Each rotor of our toy drone turns on a short upright shaft; we need 800,000 a year. Heights are from the underside of the gear's hub.

Upwards it meets:
- a plastic gear, hub 0 to 3.15 mm, bore 1.56 mm, which drives the shaft and goes on from the top end;
- two bronze bushes, bore 1.54 mm, at 3.3 to 5.3 and 20 to 22 mm;
- a plastic propeller hub, bore 1.42 mm, pressed on from 22.15 mm up; the bottom of its bore, at 27.5 mm, must land on the shaft to set the end play.

The propeller pulls upwards with 0.46 N, and the gear's hub takes that against the lower bush. Torque is 4.9 mN·m flat out and 14 when blocked, at up to 6,850 rpm. A knock puts 10 N sideways on the propeller at 31 mm. Below the gear, 1 mm is free.

The bushes set the diameter at 1.5 mm. The knock acts 10 mm above the middle of the upper bush: 100 N·mm / 0.33 mm³ = 300 MPa. Bolt steel hardened to 38 HRC stands that with a wide margin.

Thrust has to get from the shaft into the gear. A head 2.6 mm across and 0.6 thick does this under the gear's hub without relying on the press fit. At 800,000 a year a headed blank wastes far less steel than turning from 2.6 mm bar.

The gear must slide down the whole shaft, so only the knurl on the lowest 2.8 mm is left proud, at 1.6 mm. That is 0.04 mm tight in the gear, and it ends 0.5 mm short of the lower bush. Everything above, with a second knurl under the propeller hub, is ground to 1.5 mm so that it passes the bushes.

The length of 27.5 mm is ground too, because the propeller hub bottoms on the tip.

CAD program (CadQuery, mm):

```python
"""Rotor shaft."""

import cadquery as cq

SHAFT_D = 1.5
SHAFT_L = 27.5
SHAFT_HEAD = (2.6, 0.6)
SEAT_D, SEAT_L = 1.6, 2.8  # the gear's knurled seat; the gear slips over the rest of the shaft

shaft = cq.Workplane("XY").circle(SHAFT_D / 2).extrude(SHAFT_L).faces(">Z").edges().chamfer(0.2)
seat = cq.Workplane("XY").circle(SEAT_D / 2).extrude(SEAT_L)
head = cq.Workplane("XY").circle(SHAFT_HEAD[0] / 2).extrude(-SHAFT_HEAD[1]).faces("<Z").edges().chamfer(0.2)

result = shaft.union(seat).union(head)
```
